- A sliding surface for a thin cable that winds and unwinds under a cover at a robot's wrist.
- It lies on the floor of a milled pocket in a painted aluminium cover. The pocket is the hull of two circles: R34.5 about the wrist axis, and R11.5 about a point 77 mm away.
- Opposite, 7.1 mm from the pocket's floor, is another smooth face.
- The cable is braided, 4.6 mm thick, and sweeps the whole pocket as the wrist turns ±120°, two shifts a day.
- It must not jam or wear through its braid.
- The liner must stay put when the cover is taken off.
- Dry. 1,200 a year.

Bare milled aluminium would rub the braid, so the pocket's floor gets a smooth skin. A self-adhesive polyester slide film does this without screws, whose heads would catch the cable, and it stays on the cover when that comes off.

The film is 0.3 mm thick. With 7.1 mm between the faces, that leaves 6.8 mm for a 4.6 mm cable, which is loose enough to slide but too narrow for two turns to climb over each other.

The blank has the pocket's teardrop shape, 0.5 mm smaller all round: R34 about the axis and R11 at the narrow end. It then drops in without creasing at the wall and leaves hardly any floor bare. It has no holes. At 1,200 a year a steel-rule die cuts it cleanly from the roll. How long film and braid last is to be tested.

The part in CadQuery (millimetres):

```python
"""Cover liner. Self-adhesive slide film.

The wrist axis is at x = -435, y = 0, and the narrow end lies toward +x. The face at z = 0.3 is glued to the pocket's floor.
"""

import math
import cadquery as cq

FOREARM = 435
FORK_TIE = (-358, -8)
COIL_R = 34
END_R = 11
LINER = 0.3

# The straight sides touch both round ends at this angle from +x.
angle = math.acos((COIL_R - END_R) / (FORK_TIE[0] + FOREARM))
c, s = math.cos(angle), math.sin(angle)

liner = (
    cq.Workplane("XY")
    .moveTo(-FOREARM + COIL_R * c, COIL_R * s)
    .threePointArc((-FOREARM - COIL_R, 0), (-FOREARM + COIL_R * c, -COIL_R * s))
    .lineTo(FORK_TIE[0] + END_R * c, -END_R * s)
    .threePointArc((FORK_TIE[0] + END_R, 0), (FORK_TIE[0] + END_R * c, END_R * s))
    .close()
    .extrude(LINER)
)

result = liner
```
